Dust and splashing water must stay out of an indoor electrical cabinet (IP54). This seal sits on the inside of its door and meets a raised lip round the opening.

- Lip: sheet edge 1.5 mm thick, square at the corners. Its centre line is a rectangle of 557.5 x 950.5 mm.
- Shut door: its inner face stands 4.5 mm in front of the lip's edge.
- The seal must stay on that face when the door opens.
- Room, measured sideways from the door's centre line: lock nuts reach out to 270 mm, hinge knuckles begin at 287 mm.
- Three fixed hinge leaves, each 30 mm long, stand against the lip's outside, from 279.5 mm out. There they are level with the lip's edge; at 282.5 mm they are 0.4 mm nearer to the door, and from there they rise steeply toward the knuckles.
- Two hand-turned locks draw the door in, so the seal must give easily.
- 1,000 a year.

A joint in the seal would be the first place to leak, so the bead is one endless ring, foamed in an open groove under a flat lid.

It is 6.5 mm high and the shut door leaves 4.5 mm, so the lip sinks in by 2 mm, about 30%. Foam takes that with little force from the locks.

The bead is 10 mm wide and centred on the lip. Its flat crown is 4 mm wide, which leaves 1.25 mm to each side of the lip for a door that hangs slightly off. Its outer edge lies 283.75 mm from the centre line and its inner edge 273.75, clear of knuckles and lock nuts. It does lie on the outer 4.25 mm of its width over the three hinge leaves, which sink in by up to 2.2 mm, hardly more than the lip; the foam takes that too.

The corners bend round radii of 3 inside and 13 outside. The lip's square corner lies 11.3 mm from the bend's centre, so it still lands on the bead. Both free edges are rounded by 3 mm; the flat back is left whole for the glue.

The model, in build123d:

```python
"""Door gasket."""

from build123d import *

WIDTH, HEIGHT = 600, 1000
FLOOR_V = 7  # the cabinet's body begins this far up, above the screw heads under its floor
BODY_H = HEIGHT - FLOOR_V
SHEET = 1.5
FRAME = 22
OPEN_U, OPEN_V = WIDTH / 2 - FRAME, BODY_H / 2 - FRAME
GASKET_WIDE, GASKET_HIGH, GASKET_R = 10, 6.5, 3


def panel(size, beyond, r):
    """A rounded rectangle that reaches so far beyond a size all round."""
    with BuildSketch() as s:
        RectangleRounded(size[0] + 2 * beyond, size[1] + 2 * beyond, r)
    return s.sketch


lip = (2 * OPEN_U + SHEET, 2 * OPEN_V + SHEET)
with BuildPart() as p:
    with BuildSketch():
        add(panel(lip, GASKET_WIDE / 2, GASKET_R + GASKET_WIDE))
        add(panel(lip, -GASKET_WIDE / 2, GASKET_R), mode=Mode.SUBTRACT)
    extrude(amount=-GASKET_HIGH)
    fillet(p.edges().group_by(Axis.Z)[0], GASKET_R)

result = p.part
```
